A left-hand button on a toy accordion works a crank far below it, and this rod joins the two. The floor of the button's socket, on the button's axis, is the datum. The socket is 2.15 mm across and 9 mm deep, and the rod is glued in. The crank is 1.2 mm sheet with a 2.4 mm hole, whose centre lies 78.8 mm below the datum and 3 mm to one side. The crank turns by 12° as the button sinks 3.6 mm, and the link must follow without a separate fastener. A child's thump sends 50 N down the rod. With three per instrument, 300,000 are needed a year.

Wire is the obvious form: cut, with one bend and no second piece. The socket and the crank's hole both suit 2 mm wire, and stainless spring steel 301 doesn't rust or take a set.

The straight part is 75.8 mm long. At its foot the wire turns back through 180° at a 3 mm centreline radius. The lowest point of this hook lies 3 mm to the side, right in the crank's hole, where it turns freely. The rod is hooked in before the button is glued on.

Treated as pinned at both ends, the rod buckles at π² x 190,000 x 0.785 / 78.8² = 237 N, well above 50 N. A 1.5 mm wire would buckle at about 75 N, too close for a load that is 3 mm off the axis. That offset bends the 2 mm wire with 50 x 3 / 0.785 = 190 MPa, which spring steel bears easily.

The part in FreeCAD (millimetres):

```python
"""Push rod, upright. The origin is on the button's axis at the foot of the straight part, 75.8 mm below the datum."""

import FreeCAD as App
import Part
from FreeCAD import Vector

BASS_TOP = 111
BUTTON_WALL = 1.4
PIVOT_Z = 29
CRANK_RISE = 1.8
PUSH_D = 2
EYE_R = 3
PUSH_L = BASS_TOP - BUTTON_WALL - PIVOT_Z - CRANK_RISE - EYE_R

straight = Part.makeCylinder(PUSH_D / 2, PUSH_L)

section = Part.Face(Part.Wire(Part.makeCircle(PUSH_D / 2, Vector(0, 0, 0), Vector(0, 0, -1))))
eye = section.revolve(Vector(EYE_R, 0, 0), Vector(0, -1, 0), 180)

rod = straight.fuse(eye).removeSplitter()

result = rod
Part.show(result)
```
